Please design the contact on the nose of our cleaning robot that meets a sprung pin on the charging dock. It carries up to 50 A, several times a day, in a damp and dusty hall.

It sits in a plastic panel, against a seat 2.5 mm thick. Take that seat's front as datum. The panel's outer face lies 10.8 mm ahead of it in the middle and curves back at a radius of 443 mm; the contact must stand proud of it everywhere. The seat has two 5.5 mm holes, 30 mm either side of the middle, and between them a 36 × 16 mm window for a cable lug 1.5 mm thick with an M5 eye.

The dock's pin is 6 mm across and may land 30 mm to either side and 7 mm up or down. Room on the panel is 110 × 32 mm. We need 400 a year.

The pin may land anywhere in a field of 66 × 20 mm, so the contact is a bar with round ends, 100 × 26 mm. Its flat face is still 97 × 23 mm inside a 1.5 mm chamfer, which lets a pin that arrives at the edge slide on.

At 12 mm thick it stands 1.2 mm proud of the panel in the middle, and more toward the ends, where the panel curves away.

Free-cutting brass conducts well, doesn't rust and mills quickly. Three M5 holes, 7.5 mm deep, enter from the back at -30, 0 and +30 mm. The outer two hold the bar to its seat. The middle one clamps the lug straight onto brass, so no plastic can creep under a joint that carries 50 A. The holes are blind and leave 4.5 mm of metal, so the front stays whole.

The outline and threads are milled from the back; the bar is then turned over, faced and chamfered.

CAD program (FreeCAD, mm):

```python
"""Charging contact."""

import FreeCAD as App
import Part
from FreeCAD import Vector

CONTACT = (100, 26, 12)
CONTACT_HOLES = 30

CONTACT_THREAD, CONTACT_EDGE = 7.5, 1.5

length, width, height = CONTACT
r = width / 2
c = length / 2 - r

profile = Part.Wire([
    Part.LineSegment(Vector(-c, -r, 0), Vector(c, -r, 0)).toShape(),
    Part.Arc(Vector(c, -r, 0), Vector(c + r, 0, 0), Vector(c, r, 0)).toShape(),
    Part.LineSegment(Vector(c, r, 0), Vector(-c, r, 0)).toShape(),
    Part.Arc(Vector(-c, r, 0), Vector(-c - r, 0, 0), Vector(-c, -r, 0)).toShape(),
])
contact = Part.Face(profile).extrude(Vector(0, 0, height))

top_edges = [e for e in contact.Edges if e.CenterOfMass.z > height - 0.01]
contact = contact.makeChamfer(CONTACT_EDGE, top_edges)

for x in (-CONTACT_HOLES, 0, CONTACT_HOLES):
    contact = contact.cut(Part.makeCylinder(5 / 2, CONTACT_THREAD, Vector(x, 0, 0)))

result = contact
Part.show(result)
```
